- First gear of a model-car servo: takes the motor's torque to a moulded wheel.
- Datum: pinion's lower end, z up along the motor shaft, in mm.
- Motor shaft: steel, Ø1.5, ending at z=2.2. The motor's nose ends at z=−0.3.
- Mating wheel: 50 teeth, module 0.3, 20° pressure angle, tips Ø15.28, centre 8.85 away, face from z=0.4 to 1.6.
- Reduction wanted: about 5.5 to 1.
- Load: 3.7 mN m at stall, either way; up to 17,600 rpm, in grease.
- Room: a Ø4.6 bore round it, closed at z=3.2.
- It must never slip on the shaft.
- 50,000 a year.

For 5.5:1 against 50 teeth the pinion needs nine. So few teeth would be undercut at the root, unless they are shifted outward by at least (17 − 9) / 17 = 0.47 of the module. The shift is 0.5, with a tip diameter of 3.55 mm and a root of 2.25 mm.

Brass C360 turns and hobs cleanly at this size and runs well against plastic. The blank is turned and drilled from rod, its bore reamed, and the teeth are then hobbed.

The bore is 1.48 mm for a press fit on the 1.5 mm shaft. Only 0.385 mm of brass is left between bore and root, and the grip of 0.02 mm stretches it past its yield, so a pinion is pressed on once and not used again. The face is 2.2 mm long, flush with the shaft's end, and overlaps the wheel by 0.4 mm below and 0.6 mm above.

The part in build123d (millimetres):

```python
"""Pinion."""

import math
from build123d import *

PRESSURE_ANGLE = 20


def involute(angle):
    return math.tan(angle) - angle


MOTOR_PINION = (0.3, 9, 0.5, 3.55, 2.25)
PINION_FACE = 2.2
PINION_GRIP = 0.02
MOTOR_SHAFT_D = 1.5
ON_FLOOR = (Align.CENTER, Align.CENTER, Align.MIN)


def polar(r, angle):
    return r * math.cos(angle), r * math.sin(angle)


def toothing(module, teeth, shift, tip_d, root_d, gap_first=False):
    """Involute spur teeth with fully rounded roots. A tooth lies on +X, or a gap if gap_first."""
    alpha, step = math.radians(PRESSURE_ANGLE), 2 * math.pi / teeth
    base_r = module * teeth / 2 * math.cos(alpha)
    tip_r, root_r = tip_d / 2, root_d / 2

    def half(r):
        """Half the tooth's angle at that radius."""
        at_pitch = (math.pi / 2 + 2 * shift * math.tan(alpha)) / teeth
        return at_pitch + involute(alpha) - involute(math.acos(min(base_r / r, 1)))

    round_r = 0
    for _ in range(20):  # the root's round grows until it touches both flanks
        round_r = min(root_r + round_r, base_r) * (step / 2 - half(root_r + round_r))
    roll = math.sqrt(max((root_r + round_r) ** 2 - base_r ** 2, 0)) - round_r
    foot_r = math.hypot(base_r, roll) if roll > 0 else min(math.sqrt(root_r * (root_r + 2 * round_r)), base_r)
    start_r = max(base_r, foot_r)

    radii = [start_r + (tip_r - start_r) * (k / 4) ** 1.5 for k in range(5)]
    edges = []
    for k in range(teeth):
        mid = step * (k + gap_first / 2)
        for side in (-1, 1):
            edges.append(Edge.make_spline([polar(r, mid + side * half(r)) for r in radii]))
            if foot_r < base_r:
                edges.append(Edge.make_line(*(polar(r, mid + side * half(r)) for r in (foot_r, base_r))))
        edges.append(Edge.make_three_point_arc(*(polar(tip_r, mid + side * half(tip_r)) for side in (-1, 0, 1))))
        edges.append(Edge.make_three_point_arc(polar(foot_r, mid + half(foot_r)), polar(root_r, mid + step / 2),
                                               polar(foot_r, mid + step - half(foot_r))))
    return Face(Wire(edges))


with BuildPart() as pinion:
    extrude(toothing(*MOTOR_PINION), amount=PINION_FACE, dir=(0, 0, 1))
    Cylinder((MOTOR_SHAFT_D - PINION_GRIP) / 2, PINION_FACE, align=ON_FLOOR, mode=Mode.SUBTRACT)

result = pinion.part
```
